Resist, solvent and air leave a wafer coater together through one drain tube. This piece, on the outside of the cabinet's rear wall, must drop the liquid into a jar and send the air on to the house exhaust at about 5 m³/h.

Datum: where the tube's axis crosses the wall's outer face. The tube is 20 mm outside, 17 inside, falls outward at 4° and sticks out 16 mm. It must be sealed, and the piece must slide onto it. Two M5 screws come through the wall, 19 mm to either side.

The jar hangs below and is unscrewed by hand. Its mouth is at z -18, with an internal M68 × 2 thread 13 deep and a 66 mm bore; its floor is at z -124. It must take 200 ml before liquid reaches the incoming stream. Full, it weighs about 0.35 kg.

The exhaust hose's tail has a G1/2 thread. A neighbour begins 54 mm to one side. Photoresist, acetone and isopropanol pass through. 200 a year.

Air drops liquid when it slows and turns, so I use the jar itself as the settling room. The mixture goes down a pipe of 18 mm bore at about 5.5 m/s. In the 66 mm jar, round the 24 mm pipe, the air rises at about 0.5 m/s and leaves by a 16 mm port beside the pipe. The pipe ends 76 mm above the jar's floor, which leaves 260 ml below it.

The piece is turned from polypropylene, which stands these solvents: a 98 mm body with the M68 thread and the downpipe below it. A milled flat lies against the wall and takes two tapped M5 holes.

The inlet is bored at the tube's own 4° and is 19 mm deep, so the 16 mm of tube doesn't bottom. A closed groove inside holds an O-ring of 2.5 mm cord, squeezed by 20% on the tube. The G1/2 thread is in the top, so the hose leaves upward.

CAD program (CadQuery, mm):

```python
"""Separator. Liquid and air go down its pipe into the waste jar; the air slows there, turns, and leaves by the exhaust port.

The origin is on the body's axis, 42 mm straight out from the brief's datum and level with it; y points away from the wall, z up.
"""

from math import cos, radians, sin
import cadquery as cq

RELIEF = 3
SEAL_GROOVE = 3.15
M5 = (5, 0.8, 15, 4.2, 18)
G12 = (20.955, 1.814, 16, 19, 21)
TUBE_D = 20
TUBE_WALL = 1.5
FALL = 4
SEPARATOR_D = 98
SEPARATOR_Z = (-18, 22)
SEPARATOR_FLAT = 42
SEPARATOR_PITCH = 38
INLET_SEAT, INLET_GLAND = (20.4, 19), (24, 5)  # diameter and depth; a closed groove for an O-ring 20 x 2.5
DOWNPIPE_D, DOWNPIPE_BORE, DOWNPIPE_Z, EXHAUST_Y, EXHAUST_D = 24, 18, (-48, 6), 22, 16
WASTE_THREAD = (68, 2, 13)
WASTE_NECK = 65
TUBE_BORE = TUBE_D - 2 * TUBE_WALL
FALLING = cq.Vector(0, cos(radians(FALL)), -sin(radians(FALL)))


def barrel(d, z0, z1):
    """Makes a cylinder between two heights."""
    return cq.Workplane("XY", origin=(0, 0, z0)).circle(d / 2).extrude(z1 - z0)


def tapped(seat, d, pitch, deep, core, drilled):
    """Makes the cutter of a tapped hole down from each point of the seat."""
    return seat.circle(d / 2).extrude(-deep).union(seat.circle(core / 2).extrude(-drilled))


(low, high), (d, pitch, long) = SEPARATOR_Z, WASTE_THREAD
flat = cq.Workplane("XZ", origin=(0, -SEPARATOR_FLAT, 0))
thread = barrel(d, low - long, low - RELIEF).faces("<Z").edges().chamfer((d - WASTE_NECK) / 2)

separator = (
    barrel(SEPARATOR_D, low, high)
    .cut(flat.rect(2 * SEPARATOR_D, 2 * SEPARATOR_D).extrude(SEPARATOR_D))
    .union(barrel(WASTE_NECK, low - RELIEF, low))
    .union(thread)
    .union(barrel(DOWNPIPE_D, DOWNPIPE_Z[0], low))
    .cut(barrel(DOWNPIPE_BORE, *DOWNPIPE_Z))
)

exhaust = cq.Workplane("XY", origin=(0, EXHAUST_Y, high))
separator = separator.cut(tapped(exhaust, *G12)).cut(
    exhaust.circle(EXHAUST_D / 2).extrude(DOWNPIPE_Z[0] - high)
)

# the seat's cutter starts outside the flat, as the inlet is tilted to it
inlet = cq.Workplane(cq.Plane(origin=(0, -SEPARATOR_FLAT, 0), xDir=(1, 0, 0), normal=FALLING))
separator = (
    separator.cut(inlet.circle(TUBE_BORE / 2).extrude(SEPARATOR_FLAT))
    .cut(inlet.workplane(offset=-RELIEF).circle(INLET_SEAT[0] / 2).extrude(RELIEF + INLET_SEAT[1]))
    .cut(inlet.workplane(offset=INLET_GLAND[1]).circle(INLET_GLAND[0] / 2).extrude(SEAL_GROOVE))
)

screws = flat.pushPoints([(-SEPARATOR_PITCH / 2, 0), (SEPARATOR_PITCH / 2, 0)])
separator = separator.cut(tapped(screws, *M5))

result = separator
```
